Under a robot vacuum, a removable frame keeps the brush roller in place and guides dirt; the owner takes it off by hand to cut away hair. Datum: robot's centre, front -y, z from the floor. The chassis floor lies at z 10 to 13, with four slots 10.6 wide at x ±60, two from y -50.95 to -48.4 and two from y 4.2 to 6.75. The roller's axis is at y -22, z 20.5, its bristles reach 22, and its core spans x ±71. A loose bearing block, 16 square, sits at its right end from x -71.6 to -86 and must be held up and endwise. At the roller's left end its gearbox, from x 77 to 92, hangs down to z 8.8. The roller turns in a tunnel with walls at y -45.4 and 1.4. Behind the roller an 86 wide chute rises, its rear wall at y 12.5. A rubber scraper 140 x 1.5 hangs at y 0 from seven barbed tabs, necks 5 wide at 22 pitch. The robot crosses 20 mm sills. Room: x ±103, y -58 to 21, nothing below z 5. We build 500,000 robots a year.

Hand removal and sill knocks point to ABS, which flexes and doesn't shatter; at this volume it is injection moulded. The frame is a 3 mm plate, 196 x 75 mm, with its underside at z 5.5 and a rim that meets the chassis. Its front edge is bevelled at 45° to ride up a sill. The two front finger windows break through this edge, from x 53.5 to 80 on each side, so a sill bears on the rest of it.

The opening is about 147 x 38 mm at the bottom. At that height the bristles are 32 mm across, so they pass freely. A hollow ramp behind it leads dirt up the chute. The raised edge round the opening ends at x 76.5. At x 77 it would stand hard against the gearbox, though the frame has 0.3 mm of sideways play in its slots; now 0.5 - 0.3 = 0.2 mm stays free when the frame sits fully to that side.

Four hooks on leaves cut free in the plate catch over the chassis floor. A 2 mm leaf, 20 mm long, moves 0.8 mm for the barb: 1.5 x 2 x 0.8/20² = 0.6% strain, which ABS stands many times. Finger windows beside them let the owner pinch them open, and the mould forms the barbs through the same windows.

Two ribs carry the bearing block and a lug behind it stops it endwise. Four more lugs locate the frame in the brush tunnel. The scraper has a groove with seven slots.

The part in FreeCAD (millimetres):

```python
"""Brush guard."""

import math

import FreeCAD as App
import Part
from FreeCAD import Vector

WALL = 3  # shells
THIN = 2  # ribs and lugs
DRAFT = 1  # degrees, walls
RIB_DRAFT = 0.6  # degrees, ribs, bosses and bores
CLIP_T, CLIP_BARB = 2, 0.8  # the finger clips: thickness of the leaf, reach of the barb
UNDER = 10
FLOOR = UNDER + WALL

XY = App.Placement()
YZ = App.Placement(Vector(0, 0, 0), App.Rotation(Vector(1, 1, 1), 120))  # x along y, y along z


def both_sides(*places):
    return [(side * x, y) for x, y in places for side in (1, -1)]


ROLLER_Y = -22
ROLLER_Z = 20.5
CORE_X = 71
TUNNEL_R = 23.2
GUARD_Z, GUARD_HOOKS = 5.5, [(60, -50.9, 180), (60, 6.7, 0)]


def outline(*corners, r=0):
    """The corners of a flat face, counterclockwise; a third value, or r, rounds a corner."""
    if sum(a[0] * b[1] - a[1] * b[0] for a, b in zip(corners, corners[1:] + corners[:1])) < 0:
        corners = corners[::-1]
    return [(corner[0], corner[1], corner[2] if len(corner) > 2 else r) for corner in corners]


def rect(x0, x1, y0, y1, r=0):
    return outline((x0, y0), (x1, y0), (x1, y1), (x0, y1), r=r)


def plate(length, width, at=(0, 0), r=0):
    return rect(at[0] - length / 2, at[0] + length / 2, at[1] - width / 2, at[1] + width / 2, r)


def symmetric(*corners, r=0):
    """An outline whose corners are given for x > 0."""
    return outline(*corners, *[(-x, *rest) for x, *rest in corners[::-1]], r=r)


def inward(a, b):
    """The unit normal of the side from a to b, into the outline."""
    return Vector(a[1] - b[1], b[0] - a[0], 0).normalize()


def section(corners, z, inset=0):
    """The wire of an outline at height z, with all its sides moved inward by the inset."""
    bends = []
    for before, corner, after in zip(corners[-1:] + corners[:-1], corners, corners[1:] + corners[:1]):
        x, y, radius = corner
        n1, n2 = inward(before, corner), inward(corner, after)
        diagonal = (n1 + n2) * (1 / (1 + n1.dot(n2)))
        if radius:
            centre = Vector(x, y, z) + diagonal * radius
            r = radius - inset
            middle = (n1 + n2).normalize()
            bends.append((centre - n1 * r, centre - middle * r, centre - n2 * r))
        else:
            bends.append((Vector(x, y, z) + diagonal * inset,))
    edges = []
    for bend, following in zip(bends, bends[1:] + bends[:1]):
        if len(bend) == 3:
            edges.append(Part.Arc(*bend).toShape())
        edges.append(Part.makeLine(bend[-1], following[0]))
    return Part.Wire(edges)


def prism(sketch, z0, z1, draft=DRAFT, on=XY):
    """The outline extruded from z0 to z1, narrowing on the way by the draft."""
    if draft:
        inset = abs(z1 - z0) * math.tan(math.radians(draft))
        solid = Part.makeLoft([section(sketch, z0), section(sketch, z1, inset)], True, True)
    else:
        solid = Part.Face(section(sketch, z0)).extrude(Vector(0, 0, z1 - z0))
    return solid.transformed(on.toMatrix())


def snap_hook(root, catch, width, barb=0.6, ramp=0.0, thick=1.4):
    """An arm from root to catch with a barb toward +y and a lead-in; its face lies on y = 0. With a ramp it can be prised off."""
    way = math.copysign(1, catch - root)
    tip = catch + way * (2.4 + ramp)
    side = outline((-thick - 0.2, root), (-0.1, root), (0, catch), (barb, catch + way * ramp), (barb, catch + way * (ramp + 0.5)), (-0.1, tip), (-thick + 0.2, tip))
    return prism(side, -width, width, 0, YZ).common(prism(plate(width, 10), root, tip + way, DRAFT))


def finger_clip(part, place, hand, free, root, low, width, window):
    """A leaf cut free in a plate, from x = free to root (or the other way, by hand), with a hook that catches over the chassis' floor.

    A finger in the window pushes it back; the mould forms the barb through the same window.
    """
    def along(x0, x1, y0, y1):
        return rect(*sorted((hand * x0, hand * x1)), y0, y1)

    part = part.cut(prism(along(free - 1.5, root, -CLIP_T - 2.1, window), low, UNDER, 0, place))
    leaf = along(free, root + 1, -CLIP_T - 0.1, -0.1)
    part = part.fuse(prism(leaf, low, low + WALL, 0, place))
    part = part.fuse(prism(leaf, low + WALL, UNDER - 0.3, RIB_DRAFT, place))
    hook = snap_hook(low + WALL, FLOOR, width, CLIP_BARB)
    return part.fuse(hook.transformed(place.toMatrix())).removeSplitter()


GUARD_CLIPS = [(App.Placement(Vector(side * x, y, 0), App.Rotation(Vector(0, 0, 1), turn)), -side if turn else side) for x, y, turn in GUARD_HOOKS for side in (1, -1)]  # place and hand
SCRAPER, SCRAPER_Y, SCRAPER_GROOVE = (140, 6.5, 1.5), 0, 1.5  # length, height, thickness
SCRAPER_TABS, SCRAPER_NECK = range(-66, 67, 22), 5


def make_brush_guard():
    top, front = GUARD_Z + WALL, -57.5

    def plan(inset):
        return symmetric((84 - inset / 2, front + inset), (98 - inset, -41 + inset / 2), (98 - inset, 3 - inset / 2), (84 - inset / 2, 17.5 - inset), r=6 - inset)

    def ramp(inset):
        side = outline((-3 + 1.4 * inset, top - 0.5), (11.9, 22.6 - 1.35 * inset), (12.1, top - 0.5))
        return prism(side, -50, 50, 0, YZ).common(prism(rect(-42.2 + inset, 42.2 - inset, -10, 12.2 - inset), GUARD_Z, 30))

    guard = prism(plan(0), UNDER, top, 0)
    guard = guard.fuse(prism(plan(0), top, GUARD_Z, 25))
    guard = guard.cut(prism(plan(WALL), UNDER, top, 20))
    guard = guard.cut(prism(outline((front - 1, UNDER + 0.5), (front + 5, GUARD_Z - 1), (front - 1, GUARD_Z - 1)), -100, 100, 0, YZ))  # rides over a threshold
    guard = guard.fuse(prism(plate(2 * CORE_X + 11, 48.4, (0, ROLLER_Y), 3), top, UNDER, 0))  # ends 0.5 short of the gearbox, for the frame's sideways play
    guard = guard.fuse(ramp(0)).removeSplitter()  # leads the dirt up the chute
    guard = guard.cut(ramp(1.8).common(prism(rect(-50, 50, 2.5, 20), GUARD_Z, 30)))
    guard = guard.cut(prism(rect(-40.5, 40.5, 2.4, 10.5), GUARD_Z, top, RIB_DRAFT))
    guard = guard.cut(prism(plate(2 * CORE_X + 8.6, 41, (0, ROLLER_Y), 3), UNDER, GUARD_Z, 20))
    # The scraper's groove, the slots for its tabs and the room for their barbs
    guard = guard.cut(prism(plate(SCRAPER[0] + 0.4, SCRAPER[2] + 0.07, (0, SCRAPER_Y)), GUARD_Z, GUARD_Z + SCRAPER_GROOVE, RIB_DRAFT))
    guard = guard.cut([prism(plate(SCRAPER_NECK + 0.15, SCRAPER[2] + 0.07, (x, SCRAPER_Y)), GUARD_Z, top, RIB_DRAFT) for x in SCRAPER_TABS])
    guard = guard.cut([prism(plate(SCRAPER_NECK + 2.2, SCRAPER[2] + 0.2, (x, SCRAPER_Y)), FLOOR, top, RIB_DRAFT) for x in SCRAPER_TABS])
    # Saddle under the bearing block, and the lug that stops it endwise
    guard = guard.fuse([prism(plate(THIN, 12, (x, ROLLER_Y)), top, ROLLER_Z - 8, RIB_DRAFT) for x in (-80, -84)])
    guard = guard.fuse(prism(rect(-88.8, -86.1, ROLLER_Y - 6, ROLLER_Y + 6), top, ROLLER_Z + 2, RIB_DRAFT))
    # Lugs locate it in the tunnel; two fingers of each hand pinch its four clips
    guard = guard.fuse([prism(plate(10, THIN, (x, ROLLER_Y + y)), top, FLOOR, RIB_DRAFT) for x, y in both_sides((55, TUNNEL_R - 1), (55, 1 - TUNNEL_R))])
    for place, hand in GUARD_CLIPS:
        guard = finger_clip(guard, place, hand, -5, 20, GUARD_Z, 10, 7.5)
    return guard


result = make_brush_guard()
Part.show(result)
```
